Four of these short shafts turn the corners in each robot wrist, so 3,200 are needed a year. Measured out from the point where the gear axes cross, each carries a mitre gear with a 15 mm bore whose back is at 42 mm, two ball bearings 17 × 40 × 12 at 42 to 54 and 116 to 128 mm, in three of the four a rotary seal for 20 mm at 56 to 63 mm, and at its outer end a belt pulley or gear sleeve with a 16 mm bore, from about 129 to 157 mm. Both hubs have keyways for 5 × 5 × 16 keys; the peak torque is 40 N m, the belt pulls 1,000 N at 146 mm, and the inner side runs in oil.

What mounts on the shaft fixes its row of diameters, so the work lies in the steps between them and in the surfaces.

C45 bright bar is turned at both ends, the key pockets are milled, and the seats are ground. The seal's lip would wear a groove in soft steel, so its track, 20 mm across from 54 to 68 mm, is induction hardened and ground.

The track's inner end is the shoulder for one bearing. The 21 mm middle gives the other its shoulder at 116 mm. The gear's back lies against the first bearing's inner ring, so no further shoulder is needed. Gear and pulley seats are 0.03 mm over size for a press fit, with the keys sunk 3 mm.

The weakest place is under the inner key, where a core of 12 mm is left: 40,000 × 16 / (π × 12³) = 118 MPa of shear at peak, with bending from the gear's teeth on top. The whole shaft is 132 mm long.

CAD program (build123d, mm):

```python
"""Cross shaft."""

import math
from collections import namedtuple
from build123d import *

ARM_L = 1000
LEAD_IN = 0.8
PRESS = 0.03  # interference of a ground shaft
JOURNAL = 0.012  # k5 to m5, under a bearing
NEEDLED = 0.005  # h5, off a journal that needles run on
CUP = 0.02  # N6, off the bore that holds a drawn-cup needle bearing
KEY_W = 5
KEY_L = 16
KEY_SUNK = 3
KEY_POCKET = KEY_W - PRESS  # P9
Circlip = namedtuple("Circlip", "root slot thickness width lug")  # DIN 471, by the shaft's diameter
CIRCLIPS = {17: Circlip(16.2, 1.1, 1, 2.3, 3.8), 33: Circlip(31.3, 1.6, 1.5, 3.7, 5.2), 55: Circlip(52, 2.15, 2, 5.4, 7.2), 60: Circlip(57, 2.15, 2, 5.8, 7.4)}
WRIST_FACE = 18
Stage = namedtuple("Stage", "wheel pinion angle x seat")
STAGES = {"A4": Stage(44, 24, 39, -142, 55), "A5": Stage(44, 24, 141, -167, 33), "A6": Stage(48, 36, 270, -192, 17)}
BULKHEAD = (-121, -91)
A4_FACE_X = -248
CROSS_X = -167.5
CARTRIDGE_Y = (42, 128)
PULLEY_BORE = 16
HUB_BORE = 15


def half_section(points):
    """A face to revolve about Z, from (radius, z) or (radius, z, blend radius)."""
    with BuildSketch() as section:
        Polygon(*[p[:2] for p in points], align=None)
        for p in points:
            if len(p) > 2 and p[2]:
                fillet(section.vertices().sort_by_distance((p[0], p[1], 0))[0], p[2])
    return Plane.XZ * section.sketch.face()


def stepped(*steps, bore=(), edge=LEAD_IN):
    """A section from outer steps (d, z from, z to) and inner ones, every outside edge broken."""
    def side(steps, out):
        points = []
        for k, (d, z0, z1) in enumerate(steps):
            before, after = (steps[n][0] if 0 <= n < len(steps) else -out * math.inf for n in (k - 1, k + 1))
            cut0, cut1 = (min(edge, out * (d - other) / 4) * (out * (d - other) > 0) for other in (before, after))
            points += [(d / 2 - out * cut0, z0)] + [(d / 2, z0 + cut0)] * (cut0 > 0) + [(d / 2, z1 - cut1)] * (cut1 > 0) + [(d / 2 - out * cut1, z1)]
        return points
    return side(steps, 1) + (side(bore, -1)[::-1] if bore else [(0, steps[-1][2]), (0, steps[0][1])])


def key_seat(d, z, width=KEY_POCKET):
    """The pocket for a key in a shaft, on its +x side."""
    with BuildSketch(Plane((d / 2 - KEY_SUNK, 0, z), x_dir=(0, 0, 1), z_dir=(1, 0, 0))) as seat:
        SlotCenterToCenter(KEY_L - KEY_W, width)
    return seat.sketch


Shaft = namedtuple("Shaft", "section keys clips", defaults=((),))
APEX = ARM_L + CROSS_X
A4_FACE, A5_END = ARM_L + A4_FACE_X, APEX - 32
SOCKET_X = (A4_FACE - 100, A4_FACE - 74)
PINION_BORE, SHIM_T = 34, 0.5  # the shim is chosen to set the depth of the small mitre pair
X4, X5, X6 = (STAGES[name].x for name in STAGES)
TAIL4, TAIL5, TAIL6 = X4 - 5, X5 - 4, X6 - 3
NEEDLE4, NEEDLE5 = X4 + WRIST_FACE + 8, X5 + WRIST_FACE + 8  # the rear needle bearings lie ahead of the wheels, clear of their squeeze
STEADY_X, SPLICE_D, SPLICE_X, SPLICE_PRESS = 463, 30, (470, 520), 0.05  # the splice holds 270 N m, against 55
SEAL_TRACK = (CARTRIDGE_Y[0] + 12, CARTRIDGE_Y[0] + 26)
SHAFTS = {
    "A4 shaft": Shaft(stepped((55 + JOURNAL, TAIL4, BULKHEAD[1] + 2), (56, BULKHEAD[1] + 2, SOCKET_X[0]), (55 + PRESS, *SOCKET_X), bore=[(42.6, TAIL4, NEEDLE4), (42 - CUP, NEEDLE4, NEEDLE4 + 20), (41, NEEDLE4 + 20, SOCKET_X[1])], edge=0.5),
                      [(55, X4 + WRIST_FACE / 2), (55, SOCKET_X[1] - 12)], [(55, X4, -1)]),
    "A5 shaft": Shaft(stepped((33, TAIL5, X5 + WRIST_FACE), (35 - NEEDLED, X5 + WRIST_FACE, NEEDLE4 + 22), (36, NEEDLE4 + 22, SPLICE_X[1]), edge=0.5,
                              bore=[(23.6, TAIL5, NEEDLE5), (23 - CUP, NEEDLE5, NEEDLE5 + 12), (22, NEEDLE5 + 12, STEADY_X - 3), (26, STEADY_X - 3, STEADY_X), (SPLICE_D, STEADY_X, SPLICE_X[1])]),
                      [(33, X5 + WRIST_FACE / 2)], [(33, X5, -1)]),
    "A5 shaft end": Shaft(stepped((SPLICE_D + SPLICE_PRESS, *SPLICE_X), (36, SPLICE_X[1], A4_FACE), (35 + JOURNAL, A4_FACE, A4_FACE + 21), (PINION_BORE + PRESS, A4_FACE + 21, A5_END), edge=0.5,
                                  bore=[(26, SPLICE_X[0], SPLICE_X[0] + 3), (22, SPLICE_X[0] + 3, A5_END - 15), (23 - CUP, A5_END - 15, A5_END)]), [(PINION_BORE, A5_END - 12)]),
    "A6 shaft": Shaft(stepped((17, TAIL6, A5_END + 1 - SHIM_T), (HUB_BORE + PRESS, A5_END + 1 - SHIM_T, APEX - 13), edge=0.3),  # h6 shafting, hardened, ground and straightened as sold
                      [(17, X6 + WRIST_FACE / 2), (HUB_BORE, APEX - 22)], [(17, X6, -1), (17, X6 + WRIST_FACE, 1), (17, STEADY_X, -1), (17, SPLICE_X[0], 1)]),
    "Cross shaft": Shaft(stepped((HUB_BORE + PRESS, 24, CARTRIDGE_Y[0]), (17 + JOURNAL, CARTRIDGE_Y[0], SEAL_TRACK[0]), (20, *SEAL_TRACK), (21, SEAL_TRACK[1], CARTRIDGE_Y[1] - 12),
                                 (17 + JOURNAL, CARTRIDGE_Y[1] - 12, CARTRIDGE_Y[1]), (PULLEY_BORE + PRESS, CARTRIDGE_Y[1], 156), edge=0.5), [(HUB_BORE, 33), (PULLEY_BORE, 145)]),
}


def clip_groove(d, z, side):
    """The step (d, z from, z to) that takes a circlip."""
    return CIRCLIPS[d].root, *sorted((z, z + side * CIRCLIPS[d].slot))


name = "Cross shaft"

section, keys, clips = SHAFTS[name]
with BuildPart() as shaft:
    revolve(half_section(section), Axis.Z)
    for root, z0, z1 in (clip_groove(*clip) for clip in clips):
        revolve(half_section([(root / 2, z0), (root, z0), (root, z1), (root / 2, z1)]), Axis.Z, mode=Mode.SUBTRACT)
    for d, z in keys:
        extrude(key_seat(d, z), KEY_SUNK + 1, mode=Mode.SUBTRACT)

result = shaft.part
```
